Rear body of a servo motor: it carries brake, rear bearing and resolver. 5,000 a year. Distances run rearward from the front joint face. Seen from the drive end, connectors up, angles run anticlockwise from the right.

- Stator housing: spigot 130.96 x 5; four M6 screws entering 17, radius 71, at 30° + 90°; dowel 4, radius 70.5, 292°. The winding's board, diameter 122, reaches in to 15.6, and its lead sleeves to 25.6.
- Outside: the stator housing's section, 141 x 141; its corners are recessed to radius 70, clear of the motor's flange bolts (radius 82.5, at 45° + 90°).
- Brake: diameter 100, back at 80; four M6 and a dowel (270°) on radius 44.5, screws at 45° + 90°.
- Bearing 52 x 15 from 81 to 96; its retainer has three M4, radius 31, at 30° + 120°.
- Nut behind the bearing: socket of diameter 45.
- Resolver 52.4 x 18, front at 107, adjustable.
- Cover at 111: spigot 127.96 x 5; four M5, radius 68.75, at 30° + 90°. Its hollow, radius 35.7 and 19.5 deep, takes the ends of hub and resolver.
- Connector plate 73 x 54, 70.5 above the axis, centred at 79; M3 at ±32, ±22.5. Leads rise 14 right at 69 and 14 left at 90.
- Earth lead: ring terminal under an M4 x 8 screw, put in from the rear, 32 right and 45 above the axis, seated at 94. A passage in the wall lets this lead forward to the way at 69, and the winding's sensor leads back to the way at 90.
- Loads: 22 N m braking, 204 N on the bearing. 110 °C, IP65.

Brake, bearing and resolver must share one axis, so a single wall and hub carry all three. The wall is 6 mm thick. A ring 2.5 mm high centres the brake on its front, and the hub behind it holds the bearing and, further back, the resolver.

The part is cast in A356 in a gravity die, because the screw lobes of 11 mm radius are too thick for a sound pressure casting. Two cores meet at the bearing's shoulder. Slides form the outside, and the ways for the leads are cast.

The bearing's seat is turned to 52.01 mm from the front, against a shoulder of 45 mm bore and 2.5 mm thickness. Behind that the bore opens to 49 mm, which lets the 45 mm socket reach the nut. The resolver's seat, 52.44 mm, lets it turn for setting, and three M3 threads in the hub's end take its clamps. The plate's seat is milled flat, with an O-ring groove round each way. Two shallow recesses in the foot take a lever to lift the cover.

The model, in CadQuery:

```python
"""Rear housing.

z = 0 is the front joint face and z runs forward, so distances rearward are negative; y points to the connectors.
Only REAR_Z and PLATE_Z count from the motor's flange face, 90 mm ahead of the joint face.
"""

import math
import cadquery as cq


def polar(radius, angle):
    return radius * math.cos(math.radians(angle)), radius * math.sin(math.radians(angle))


def slope(length, angle):
    return length * math.tan(math.radians(angle))


FRAME = 142
SHIELD_L = 30
STACK = 60
REAR_L = 111
REAR_Z = -SHIELD_L - STACK
HALF = 70.5
CORNER_R = 70
SIDE_R = 136
LOBE_R = 11
LOBE_CIRCLE = 137.5 / 2
SIDE_LOBE = polar(LOBE_CIRCLE, 30)
TOP_LOBE = (34, 60.5)
STOCK = 1
PLAY = 0.04  # of a spigot in its recess
SPIGOT_D = 131
RECESS_L = 5.5
COVER_SPIGOT_D = 128
CORD_GROOVE_W = 2
CORD_GROOVE_DEPTH = 1.15
LEAD_IN = 0.5
TIE_CIRCLE = 71
TIE_HOLES = [polar(TIE_CIRCLE, 30 + 90 * k) for k in range(4)]
TIE_THREAD = 19
COVER_HOLES = [polar(LOBE_CIRCLE, 30 + 90 * k) for k in range(4)]
COVER_THREAD = 14
DOWEL_D, DOWEL_L, DOWEL_IN, DOWEL_CLEAR = 4, 10, 6, 4.2  # ISO 2338 m6; they clock what a spigot centres
DOWEL_SEAT = DOWEL_D - 0.02  # reamed H7 to this size, so that the aluminium still grips them when hot
DOWEL_LEAD_IN = 0.3
DOWEL_AT, BRAKE_DOWEL_AT = polar(70.5, 292), polar(44.5, 270)
PRY_AT, PRY_D, PRY_DEPTH = [(side * 22, -72) for side in (-1, 1)], 12, 1.5  # in the foot, to lever the cover off
TAP_DRILL = {3: 2.5, 4: 3.3, 5: 4.2, 6: 5}
PITCH = {3: 0.5, 4: 0.7, 5: 0.8, 6: 1}
CLEAR = {3: 3.4, 4: 4.5, 5: 5.5, 6: 6.6}
SEAT_PLAY = 0.01
WALL_Z, WALL_T = -80, 6
BACK_OD = 52
BACK_W = 15
RETAINER_NOSE = 1
BACK_Z = WALL_Z - RETAINER_NOSE - BACK_W
SHOULDER_D, SHOULDER_T = 45, 2.5
SOCKET_ROOM_D = 49  # behind the shoulder, for the nut's socket of diameter 45
CORES_MEET = BACK_Z - SHOULDER_T - STOCK
HUB_END = -123
HUB_HOLES = [polar(31, 30 + 120 * k) for k in range(3)]
RETAINER_THREAD, CLAMP_THREAD = 10, 8
EARTH_AT, EARTH_Z, EARTH_THREAD = (32, 45), -94, 9
PAD_R, PAD_PROUD, FRONT_PAD_L, REAR_PAD_L = 7, 0.6, 17, 19
PASSAGE_AT, PASSAGE_W, PASSAGE_FROM, PASSAGE_ARC = 58, 7, 68, 48  # for the leads, through the bearing wall
WAY_D, WAY_FLOOR = 18, 55  # under each connector
PLATE_Z = -169
PLATE_HOLES = [(32 * a, 22.5 * b) for a in (-1, 1) for b in (-1, 1)]
PLATE_THREAD = 5.5
PLATE_RING = 20  # the plate lies metal on metal, with an O-ring of this bore round each way, inside the connectors' screws
POWER_AT = (14, -10)
SIGNAL_AT = (-14, 11)
BRAKE_D = 100
BRAKE_PILOT = 2.5
BRAKE_HOLES = [polar(44.5, 45 + 90 * k) for k in range(4)]
RESOLVER_D = 52.4
RESOLVER_Z = -107


def turned(*points):
    """A solid revolved about z, its section through (r, z), or (r, z, radius of that corner)."""
    section = cq.Sketch().polygon([p[:2] for p in points + points[:1]])
    for r, z, radius in [p for p in points if len(p) == 3]:
        section = section.reset().vertices(cq.NearestToPointSelector((r, z, 0))).fillet(radius)
    return cq.Workplane("XZ").placeSketch(section.reset()).revolve(360, (0, 0, 0), (0, 1, 0))


def copies(shape, places, angle=0):
    """The shape at each place, turned about x."""
    return cq.Compound.makeCompound([shape.moved(cq.Location(place, (angle, 0, 0))) for place in places])


def outline():
    """The housings' section: flat top and foot, crowned sides, eight lobes, and corners recessed for the flange bolts."""
    x, y = SIDE_LOBE
    dx, dy = polar(LOBE_R, 87)
    right, top = x + dx, y + dy
    peak = top + slope(right, 3)
    lobes = [(a * u, b * v) for u, v in (SIDE_LOBE, TOP_LOBE) for a in (-1, 1) for b in (-1, 1)]
    return (
        cq.Sketch()
        .push([(HALF - SIDE_R, 0)]).circle(SIDE_R).reset()
        .push([(SIDE_R - HALF, 0)]).circle(SIDE_R, mode="i").reset()
        .rect(2 * FRAME, 2 * y, mode="i")
        .circle(CORNER_R)
        .rect(2 * TOP_LOBE[0], 2 * FRAME)
        .push(lobes).circle(LOBE_R).reset()
        .polygon([(right, top), (0, peak), (-right, top), (-right, -top), (0, -peak), (right, -top), (right, top)])
        .rect(2 * FRAME, 2 * HALF, mode="i")
        .clean()
        .reset().vertices().filter(lambda v: abs(math.hypot(v.X, v.Y) - CORNER_R) < 0.01).fillet(1.5)
        .reset().vertices().filter(lambda v: 1 < abs(v.Y) < y - 1).fillet(4)
        .reset()
    )


def blind_hole(d, thread):
    """A tapped hole going down from z = 0, as a solid to cut away: the thread, the drill's depth beyond it, and its point."""
    r, depth = TAP_DRILL[d] / 2, thread + 3 * PITCH[d]
    return turned((0, 0), (d / 2, 0), (d / 2, -thread), (r, -thread), (r, -depth), (0, -depth - slope(r, 20))).val()


def dowel_hole(d, depth):
    """Going down from z = 0, with its lead-in and the drill's point."""
    return turned((0, 0), (d / 2 + DOWEL_LEAD_IN, 0), (d / 2, -DOWEL_LEAD_IN), (d / 2, -depth), (0, -depth - slope(d / 2, 20))).val()


def rear_housing_skin():
    x, y = [c + (LOBE_R + PAD_PROUD - PAD_R) / math.sqrt(2) for c in SIDE_LOBE]
    front_pads = cq.Workplane(origin=(0, 0, STOCK)).pushPoints([(x, y), (-x, -y)]).circle(PAD_R).extrude(-FRONT_PAD_L - STOCK)
    rear_pads = cq.Workplane(origin=(0, 0, -REAR_L - STOCK)).pushPoints([(-x, y), (x, -y)]).circle(PAD_R).extrude(REAR_PAD_L + STOCK)
    return (
        cq.Workplane(origin=(0, 0, STOCK))
        .placeSketch(outline())
        .extrude(-REAR_L - 2 * STOCK)
        .union(front_pads)
        .union(rear_pads)
    )


def rear_housing_front_room():
    """For the board and the brake, with the rough seats of brake and bearing."""
    mouth, floor, rim, bore = SPIGOT_D / 2 - STOCK, WALL_Z + STOCK, WALL_Z + BRAKE_PILOT, BACK_OD / 2 - STOCK
    brake, shoulder = BRAKE_D / 2 - STOCK, SHOULDER_D / 2 - STOCK
    return turned((0, STOCK), (mouth, STOCK), (mouth - slope(-WALL_Z, 1), WALL_Z, 3), (54, WALL_Z, 1.5), (53.7, rim), (brake + 0.2, rim), (brake, floor, 1),
                  (bore + 0.2, floor), (bore - 0.5, BACK_Z + STOCK, 1), (shoulder, BACK_Z + STOCK), (shoulder - 0.3, CORES_MEET), (0, CORES_MEET))


def rear_housing_back_room():
    """Round the hub that carries bearing and resolver."""
    mouth, rear, floor, end, bore = COVER_SPIGOT_D / 2 - STOCK, -REAR_L - STOCK, WALL_Z - WALL_T, HUB_END - STOCK, RESOLVER_D / 2 - STOCK
    room = turned((0, end - 1), (mouth, end - 1), (mouth, rear), (mouth - 0.9, floor, 3), (31.8, floor, 3), (30.6, end), (bore + 0.2, end), (bore - 0.5, RESOLVER_Z - STOCK, 1),
                  (SOCKET_ROOM_D / 2 - STOCK, RESOLVER_Z - STOCK), (SOCKET_ROOM_D / 2 - STOCK - 0.3, CORES_MEET), (0, CORES_MEET))
    boss = cq.Solid.makeCone(5, 5 - slope(floor - end, 1.3), floor - end, cq.Vector(0, 0, 0), cq.Vector(0, 0, -1))
    room = room.cut(copies(boss, [(x, y, floor) for x, y in HUB_HOLES]))
    x, y = EARTH_AT
    plane = cq.Plane((1.1 * x, 1.1 * y, floor), (x, y, 0), (0, 0, 1))
    length = 0.2 * math.hypot(x, y)
    for wide, high, taper in (11, floor - EARTH_Z, 3), (14, 2, 45):  # the earth screw's boss, and its foot
        narrow = wide - 2 * slope(high, taper)
        room = room.cut(
            cq.Workplane(plane)
            .slot2D(length + wide, wide)
            .workplane(offset=-high)
            .slot2D(length + narrow, narrow)
            .loft(ruled=True)
        )
    return room


def passage_section(z, wide):
    start, middle, end = PASSAGE_FROM, PASSAGE_FROM + PASSAGE_ARC / 2, PASSAGE_FROM + PASSAGE_ARC
    outer, inner = PASSAGE_AT + wide / 2, PASSAGE_AT - wide / 2
    return (
        cq.Workplane(origin=(0, 0, z))
        .moveTo(*polar(outer, start))
        .threePointArc(polar(outer, middle), polar(outer, end))
        .tangentArcPoint(polar(inner, end), relative=False)
        .threePointArc(polar(inner, middle), polar(inner, start))
        .tangentArcPoint(polar(outer, start), relative=False)
        .close()
        .val()
    )


def rear_housing_passage():
    """Through the top of the bearing wall."""
    top, deep = WALL_Z + 3, WALL_T + 6
    sections = [passage_section(top, PASSAGE_W), passage_section(top - deep, PASSAGE_W - 2 * slope(deep, 2))]
    return cq.Workplane(obj=cq.Solid.makeLoft(sections, True))


def rear_housing_ways():
    """One under each connector."""
    deep = HALF + STOCK - WAY_FLOOR
    way = cq.Solid.makeCone(WAY_D / 2, WAY_D / 2 - slope(deep, 2), deep, cq.Vector(0, 0, 0), cq.Vector(0, -1, 0))
    return copies(way, [(x, HALF + STOCK, PLATE_Z - REAR_Z - y) for x, y in (POWER_AT, SIGNAL_AT)])


def rear_housing_casting():
    return (
        rear_housing_skin()
        .union(cq.Workplane(origin=(0, 0, -REAR_L)).circle(40).extrude(HUB_END - STOCK + REAR_L))
        .cut(rear_housing_front_room())
        .cut(rear_housing_back_room())
        .cut(rear_housing_passage())
        .cut(rear_housing_ways())
    )


recess, brake, bore, shoulder = SPIGOT_D / 2, (BRAKE_D + PLAY) / 2, (BACK_OD + SEAT_PLAY) / 2, SHOULDER_D / 2
cover, resolver, socket, rim = COVER_SPIGOT_D / 2, (RESOLVER_D + PLAY) / 2, SOCKET_ROOM_D / 2, WALL_Z + BRAKE_PILOT
housing = rear_housing_casting()
# Joint face, recess, and the seats of brake and bearing
housing = housing.cut(
    turned((0, 1), (FRAME, 1), (FRAME, 0), (recess + LEAD_IN, 0), (recess, -LEAD_IN), (recess, -RECESS_L), (brake + LEAD_IN, -RECESS_L), (brake + LEAD_IN, rim), (brake, rim - LEAD_IN), (brake, WALL_Z),
           (bore + LEAD_IN, WALL_Z), (bore, WALL_Z - LEAD_IN), (bore, BACK_Z), (shoulder, BACK_Z), (shoulder, RESOLVER_Z), (0, RESOLVER_Z))
)
# Cover face, its recess, the resolver's seat, and the room round the nut
housing = housing.cut(
    turned((0, HUB_END - 1), (FRAME, HUB_END - 1), (FRAME, -REAR_L), (cover + LEAD_IN, -REAR_L), (cover, LEAD_IN - REAR_L), (cover, RECESS_L - REAR_L), (45, RECESS_L - REAR_L), (45, HUB_END),
           (resolver + LEAD_IN, HUB_END), (resolver, HUB_END + LEAD_IN), (resolver, RESOLVER_Z), (socket, RESOLVER_Z), (socket, BACK_Z - SHOULDER_T), (0, BACK_Z - SHOULDER_T))
)
housing = housing.cut(cq.Workplane(origin=(0, 0, -REAR_L)).pushPoints(PRY_AT).circle(PRY_D / 2).extrude(PRY_DEPTH))
# The plate's seat, with a groove round each way
housing = housing.cut(
    cq.Workplane("XZ", origin=(0, HALF, 0))
    .pushPoints([(x, PLATE_Z - REAR_Z - y) for x, y in (POWER_AT, SIGNAL_AT)])
    .circle(PLATE_RING / 2 + CORD_GROOVE_W)
    .circle(PLATE_RING / 2)
    .extrude(CORD_GROOVE_DEPTH)
)
housing = housing.cut(copies(dowel_hole(DOWEL_CLEAR, DOWEL_L - DOWEL_IN + 1), [(*DOWEL_AT, 0)]))
housing = housing.cut(copies(dowel_hole(DOWEL_SEAT, WALL_T + 1), [(*BRAKE_DOWEL_AT, WALL_Z)]))
housing = housing.cut(copies(blind_hole(6, TIE_THREAD), [(x, y, 0) for x, y in TIE_HOLES]))
housing = housing.cut(copies(blind_hole(4, RETAINER_THREAD), [(x, y, WALL_Z) for x, y in HUB_HOLES]))
housing = housing.cut(cq.Workplane(origin=(0, 0, WALL_Z)).pushPoints(BRAKE_HOLES).circle(CLEAR[6] / 2).extrude(-WALL_T))
for places, z, d, thread in (COVER_HOLES, -REAR_L, 5, COVER_THREAD), (HUB_HOLES, HUB_END, 3, CLAMP_THREAD), ([EARTH_AT], EARTH_Z, 4, EARTH_THREAD):
    housing = housing.cut(copies(blind_hole(d, thread), [(x, y, z) for x, y in places], 180))
housing = housing.cut(copies(blind_hole(3, PLATE_THREAD), [(x, HALF, PLATE_Z - REAR_Z - y) for x, y in PLATE_HOLES], -90))

result = housing
```
